Turned a quarter by hand, this part holds an enclosure door shut by reaching behind the body's frame, and draws the door onto its foam seal as it turns. It sits on a lock's 8 mm square, against a shoulder level with the frame's rear face, under an M5 screw with a flange of 11.8 mm; from the lock's axis the frame's edge is 30 mm away on a small cabinet and 28 mm on a charging pedestal, and the side wall at least 68 mm. The cabinet's square is 5.8 mm long, while the pedestal's is 13.8 mm and also takes a plate 8 mm thick; the seals are squeezed by 1.7 and 4.2 mm, and at worst 175 N press on the part. The same part should serve both doors, outdoors but behind the seal, at 300 a year.

The hard case is the pedestal, where the door still stands 4.2 mm off when its seal first touches. The cam needs a ramp deeper than that. Mine rises 5 mm at 18°. While it climbs, the frame's edge bears on the cam's far end, 42 mm from the axis. With a friction of 0.15, 175 N there take 175 × tan 26.5° × 0.042 = 3.7 N·m, which a hand can give. Both long edges have a ramp, so the lock may turn either way.

The plate is 6 mm steel. It stands 0.2 mm proud of the cabinet's square, so the screw clamps it, and 1 mm is left at the ramps' thin edges. It reaches 42 mm from the axis and laps the frames by 12 and 14 mm. It is 38 mm wide: turned away, it extends 19 mm toward the frame and passes the nearer edge with 9 mm to spare.

The outline and the 8.2 mm square hole are laser cut and the ramps ground. The cam slides on the frame, so it is tumbled smooth, then zinc plated.

The part in FreeCAD (millimetres):

```python
"""Lock cam. Its ramps draw the door onto the seal."""

from math import radians, tan

import FreeCAD as App
import Part
from FreeCAD import Vector

LOCK_SQUARE = 8
CAM_T, CAM_W, CAM_REACH, CAM_RAMP, CAM_LEAD = 6, 38, 42, 18, 5

length = CAM_REACH + CAM_W / 2
land = CAM_W / 2 - CAM_LEAD / tan(radians(CAM_RAMP))

cam = Part.makeBox(length, CAM_W, CAM_T, Vector(-CAM_REACH, -CAM_W / 2, 0))
corners = [e for e in cam.Edges if e.BoundBox.ZLength > CAM_T / 2]
cam = cam.makeFillet(6, corners)

for s in (-1, 1):
    ramp = Part.makePolygon([
        Vector(-CAM_REACH, s * land, 0),
        Vector(-CAM_REACH, s * CAM_W / 2, 0),
        Vector(-CAM_REACH, s * CAM_W / 2, CAM_LEAD),
        Vector(-CAM_REACH, s * land, 0),
    ])
    cam = cam.cut(Part.Face(ramp).extrude(Vector(length, 0, 0)))

square = LOCK_SQUARE + 0.2
cam = cam.cut(Part.makeBox(square, square, CAM_T, Vector(-square / 2, -square / 2, 0)))

result = cam.removeSplitter()
Part.show(result)
```
